A small latch lever turns on a 1.2 mm axle and needs a spring to hold its hook out. The hook is 4.8 mm from the axle and should feel at least 0.8 N at rest. On release the lever turns 12° further against the spring.

The spring's room is a well in the lever, 3.4 mm wide along the axle. Measured from the axle's centre, the fixed housing offers an upright wall 1.1 mm ahead. The lever offers a wall 1.1 mm behind, leaning back 25° from upright. The housing's wall spans heights of 1.45 to 2.15 mm above that centre, the lever's 0.35 to 1.45 mm. The latch works at 0 to 70 °C. Quantity: 500,000 a year.

At least 0.8 N at 4.8 mm means 3.8 N mm, in a well too short for a leaf. A torsion spring round the axle fits. It is wound from hard 301 stainless wire, 0.4 mm thick.

The mean coil radius is 0.9 mm. That leaves 1.4 mm inside, clear of the axle, and puts the wire's outer side 1.1 mm from the centre, where both walls are. About 5.4 turns at 0.45 mm pitch take 2.8 mm of the 3.4 mm well.

The rate is E d⁴ / (64 D n), or about 7.6 N mm per radian with the legs' bending counted. Wound 35° at fitting, the spring gives about 4.6 N mm, or 1 N at the hook. At 47°, with the latch released, the bending stress is about 1,000 MPa before curvature is counted, which suits hard spring wire.

Both legs are straight and 2 mm long, so that the front one overlaps the housing's wall by 0.55 mm. As fitted they stand 25° apart, to lie flat on the two walls.

The part in FreeCAD (millimetres):

```python
"""Return spring. A torsion spring along z, drawn as fitted: free, its legs stand 35 degrees further apart.

Origin: on the axle's centreline, at one end of the coil; x points ahead and -y up.
"""

import FreeCAD as App
import Part
from FreeCAD import Vector

WIRE_D = 0.4
COIL_R = 0.9
COIL_PITCH = 0.45
COILS = 5
SPRING_LEG = 2.0
SPRING_LEAN = 25
SPRING_WRAP = 360 * COILS + 180 - SPRING_LEAN
SPRING_L = COIL_PITCH * SPRING_WRAP / 360

coil = Part.Wire(Part.makeHelix(COIL_PITCH, SPRING_L, COIL_R).Edges)
edge = coil.Edges[0]
start = edge.valueAt(edge.FirstParameter)
tangent = edge.tangentAt(edge.FirstParameter)
profile = Part.Wire(Part.Circle(start, tangent, WIRE_D / 2).toShape())
spring = coil.makePipeShell([profile], True, True)

ends = [face for face in spring.Faces if isinstance(face.Surface, Part.Plane)]
for end in ends:
    spring = spring.fuse(end.extrude(end.normalAt(0, 0) * SPRING_LEG))

result = spring
Part.show(result)
```
